Each straight lower edge of a thin formed aircraft hatch, 351 mm long between the sharp corners of its opening, which are rounded by 16 mm in front and 45 mm behind, needs a stiffener on its inside, because a foam seal and suction push it outward with 0.15 N per mm. Taking distances from the edge's sharp front corner, and y from the hatch's middle plane, the inside of the sheet just above the seal runs in a curve from about y 104 at 7 mm to y 137 at 315 mm; the seal and its ledge fill the first 9 mm above the opening's edge, the hatch's own edge lies 0.6 mm above it, and three cross ribs meet the stiffener at about 9, 183 and 313 mm. There is a left and a right edge on each hatch, so 240 a year.

A strip lying flat, with its edge against the sheet, resists the outward push across its width, where it is stiffest. I cut it by laser from 3 mm birch plywood, 12 mm wide and 308 mm long, and varnish it. It is set 12 mm above the opening's edge, which is 11.4 mm above the hatch's own, and 3 mm clear of the ledge.

The longest span between ribs is 174 mm. There the strip bends by 0.15 × 174²/8 = 568 N mm, which over 3 × 12²/6 = 72 mm³ gives 8 MPa. With plywood of 8 GPa it bows by about 0.5 mm.

Its outer edge follows the sheet's curve. The outline is the part common to the sheet's sections at the strip's lower and upper face, so it fits either way up. The sheet leans inward, so the strip's square edge meets it only at the upper face and stands 1.4 to 1.7 mm off it at the lower one; gap-filling epoxy must fill that wedge. Turned over, the right-hand rail is the left-hand one, and a single drawing covers all 240.

CAD program (build123d, mm):

```python
"""Front hatch rail."""

import functools
import math
from build123d import *

BOND = 0.15  # glue line
PLY = 3
LENGTH = 1880
NOSE_Z, THRUST_Z, CONE_R = 227, 332, 38
CONE = (CONE_R, THRUST_Z - CONE_R, THRUST_Z + CONE_R, THRUST_Z, 0)
FUSELAGE = [(0, 7, NOSE_Z - 7, NOSE_Z + 7, NOSE_Z, 0), (-10, 37, 197, 261, NOSE_Z, 0), (-37, 69, 175, 293, 229, 0.1), (-80, 98, 158, 323, 233, 0.2),
            (-150, 125, 143, 354, 238, 0.3), (-240, 144, 135, 381, 244, 0.5), (-350, 155, 130, 399, 250, 0.75), (-480, 159, 128, 410, 255, 1),
            (-680, 159, 128, 414, 258, 1), (-850, 155, 128, 410, 261, 1), (-1000, 141, 136, 404, 266, 0.95), (-1190, 114, 168, 395, 279, 0.75),
            (-1370, 87, 211, 386, 297, 0.55), (-1530, 65, 246, 379, 312, 0.4), (-1680, 50, 272, 374, 323, 0.2), (-1800, 41, 289, 371, 330, 0.05),
            (-1855, *CONE), (-LENGTH, *CONE)]
SHELL = 1.1
INSIDE = SHELL + BOND
FRONT_HATCH = [(-60, 440, 0), (-60, 376, 0), (-121, 270, 16), (-468, 324, 45), (-468, 440, 0)]
FRONT_BOW_XS = (-300, -428)
RIM_IN = 12
RAIL_W = 12
RAIL_START = 7


def block(x0, x1, y0, y1, z0, z1):
    return Solid.make_box(abs(x1 - x0), abs(y1 - y0), abs(z1 - z0), Plane((min(x0, x1), min(y0, y1), min(z0, z1))))


def fair(sections):
    """A smooth loft that never overshoots its sections. Each section is a closed chain of Bezier curves."""
    flat = [[v for curve in section for point in curve for v in point] for section in sections]
    steps = [math.dist(a, b) for a, b in zip(flat, flat[1:])]
    rates = [[(v - u) / h for u, v in zip(a, b)] for a, b, h in zip(flat, flat[1:], steps)]
    inner = [[3 * (g + h) / ((g + 2 * h) / p + (2 * g + h) / q) if p * q > 1e-12 else 0 for p, q in zip(a, b)] for a, b, g, h in zip(rates, rates[1:], steps, steps[1:])]
    slopes, faces = [rates[0], *inner, rates[-1]], []
    for k, h in enumerate(steps):
        net = [flat[k], [v + s * h / 3 for v, s in zip(flat[k], slopes[k])], [v - s * h / 3 for v, s in zip(flat[k + 1], slopes[k + 1])], flat[k + 1]] if inner else flat
        at = 0
        for curve in sections[0]:
            faces.append(Face.make_bezier_surface([[tuple(row[at + 3 * i:at + 3 * i + 3]) for i in range(len(curve))] for row in net]))
            at += 3 * len(curve)
    caps = [Face(Wire([Edge.make_bezier(*curve) for curve in sections[k]])) for k in (0, -1)]
    return Solid(Shell(faces + caps)).fix()


def oval(x, half, bottom, top, widest, full):
    """A section across x, fuller below its widest line than above it."""
    above, below = 0.552 + 0.07 * full, 0.552 + 0.16 * full
    quarters = ((1, top, 1, above), (1, bottom, -1, below), (-1, bottom, 1, below), (-1, top, -1, above))
    return [[(x, side * half * a, widest + (z - widest) * b) for a, b in [(0, 1), (k, 1), (1, k), (1, 0)][::way]] for side, z, way, k in quarters]


@functools.cache
def fuselage(wall=0.0):
    """The fuselage's outer form, or the room wall inside it, which runs out at the tail."""
    rows = [(-wall, *FUSELAGE[0][1:])]
    for before, row, after in zip(FUSELAGE, FUSELAGE[1:-2], FUSELAGE[2:]):
        side, bottom, top = (wall * math.hypot(1, (after[i] - before[i]) / (after[0] - before[0])) for i in (1, 2, 3))
        rows.append((row[0], row[1] - side, row[2] + bottom, row[3] - top, row[4], row[5] * (1 + wall / row[1])))
    cone = (CONE_R - wall, THRUST_Z - CONE_R + wall, THRUST_Z + CONE_R - wall, THRUST_Z, 0)
    return fair([oval(*row) for row in [*rows, (FUSELAGE[-2][0], *cone), (-LENGTH - 2 * bool(wall), *cone)]])


def slice_of(body, plane):
    return (body & Face.make_rect(4000, 4000, plane)).faces()[0]


def rim_place(corners, edge):
    """Inside a hatch's front or lower edge: x runs along it from their corner, z into the hatch."""
    before, corner, after = (Vector(x, 0, z) for x, z, _ in corners[-4:-1])
    along, side = (before - corner, 1) if edge == "front" else (after - corner, -1)
    return Plane(corner, along, along.cross(Vector(0, side, 0))).offset(RIM_IN).location


def rim_section(corners, edge):
    """The fuselage's inside, as far as it is clear through a sheet of plywood at that place."""
    under, over = (Pos(0, 0, -z) * slice_of(rim_place(corners, edge).inverse() * fuselage(INSIDE), Plane.XY.offset(z)) for z in (0, PLY))
    return under & over


corners = FRONT_HATCH
aft_x = FRONT_BOW_XS[1]

section, on_top = rim_section(corners, "lower"), Plane(rim_place(corners, "lower") * Pos(0, 0, PLY))
with BuildPart() as rail:
    extrude(section, PLY, dir=(0, 0, 1))
    extrude(Pos(0, -RAIL_W, 0) * section, 2 * PLY, both=True, mode=Mode.SUBTRACT)
    add(block(RAIL_START, (aft_x - PLY / 2 - on_top.origin.X) / on_top.x_dir.X, 0, 200, 0, PLY), mode=Mode.INTERSECT)

result = rail.part
```
